This is the last gear of a walking toy's drive, and also half of a clutch that must slip at about 40 mN m when a child holds a leg. It turns on the 5.0 mm sleeve of an acetal hub; from the hub's flange at 0, six ramps rise 0.7 mm, each 1.6 mm wide at its root and 0.6 mm at its top, between radii of 3.3 and 5.1 mm. A coil spring, 5.3 mm inside and 6.3 mm outside, presses the gear onto them with about 4 N. An acetal pinion with 10 teeth (module 0.5, 20°, shifted out by 0.3 module), on an axis 11.4 mm away, drives it at 3.6:1, and another wheel begins at 4.1 mm. It runs at 90 rpm in grease, and 200,000 are made a year.

A ratio of 3.6:1 to ten teeth gives 36 teeth. Hub and pinion are acetal, so I mould the gear in PA6, which pairs well with it in both the mesh and the clutch.

Six notches match the hub's ramps, 0.74 mm deep so that the faces seat before the tips touch. They end at a radius of about 5.2 mm. The teeth's roots lie at 8.1 mm, so a solid ring of 2.9 mm remains between them.

The gear is 2.6 mm thick. When it climbs the ramps it moves 0.7 mm, to 3.3 mm, and still clears the next wheel by 0.8 mm. At slip the teeth carry 40/9 = 4.4 N.

The bore is 5.1 mm, a free fit on the sleeve, with a lead-in on the clutch side. The other face stays flat for the spring. Teeth and notches are formed in the same mould half, and the pin gate lies on the flat face outside the spring's seat.

CAD program (CadQuery, mm):

```python
"""Output gear. The hub's flange, which is 0 in the brief, lies at z = -4.7 here; the spring's face lies at z = -2.1."""

import math
import cadquery as cq

PLAY = 0.1
MODULE, PRESSURE, SHIFT, DEPTH = 0.5, 20, 0.3, 2.45  # pinions are shifted out, wheels in; the teeth are so many modules deep
BACKLASH = 0.14
PINION = 10
OUTPUT = 36
OUTPUT_X = (-4.7, -2.1)
CLUTCH_D = 10.6
CLUTCH_SLEEVE_D = 5
RAMPS = 6
RAMP_H = 0.7
RAMP_ROOT = 1.6
RAMP_TOP = 0.6
RAMP_FROM = 3.3


def polar(radius, degrees):
    return radius * math.cos(math.radians(degrees)), radius * math.sin(math.radians(degrees))


def half_tooth(teeth, radius):
    """Half the angle that an involute tooth takes at this radius."""
    pitch, angle, shift = MODULE * teeth / 2, math.radians(PRESSURE), SHIFT if teeth == PINION else -SHIFT
    here = math.acos(min(pitch * math.cos(angle) / radius, 1))
    thick = MODULE * (math.pi / 2 + 2 * shift * math.tan(angle)) - BACKLASH * (teeth != PINION)
    return math.degrees(thick / (2 * pitch) + math.tan(angle) - angle - math.tan(here) + here)


def tip_radius(teeth):
    return MODULE * (teeth / 2 + 1 + (SHIFT if teeth == PINION else -SHIFT))


def spur(teeth, zs):
    """A spur gear between two heights, with a tooth on +x."""
    tip = tip_radius(teeth)
    root = tip - DEPTH * MODULE
    base = max(MODULE * teeth / 2 * math.cos(math.radians(PRESSURE)), root + 0.1)
    middle = (base + tip) / 2

    def point(r, way, k):
        return polar(r, 360 * k / teeth + way * half_tooth(teeth, r))

    outline = cq.Workplane("XY", origin=(0, 0, min(zs))).moveTo(*point(root, -1, 0))
    for k in range(teeth):
        outline = (
            outline.lineTo(*point(base, -1, k))
            .threePointArc(point(middle, -1, k), point(tip, -1, k))
            .lineTo(*point(tip, 1, k))
            .threePointArc(point(middle, 1, k), point(base, 1, k))
            .lineTo(*point(root, 1, k))
            .lineTo(*point(root, -1, k + 1))
        )
    return outline.close().extrude(max(zs) - min(zs))


def ramp(play):
    """One ramp tooth of the slip clutch, or with play its notch in the output gear."""
    low, root, top = OUTPUT_X[0], RAMP_ROOT / 2 + play, RAMP_TOP / 2
    return (
        cq.Workplane("YZ", origin=(RAMP_FROM - 2 * play, 0, 0))
        .polyline([(-root, low), (root, low), (top, low + RAMP_H + play), (-top, low + RAMP_H + play)])
        .close()
        .extrude(CLUTCH_D / 2 - 0.2 - RAMP_FROM + 4 * play)
    )


gear = spur(OUTPUT, OUTPUT_X).faces("<Z").workplane().hole(CLUTCH_SLEEVE_D + PLAY)
gear = gear.faces("<Z").edges(cq.selectors.NearestToPointSelector((0, 0, OUTPUT_X[0]))).chamfer(0.3)
for k in range(RAMPS):
    gear = gear.cut(ramp(0.04).rotate((0, 0, 0), (0, 0, 1), 360 * k / RAMPS))

result = gear
```
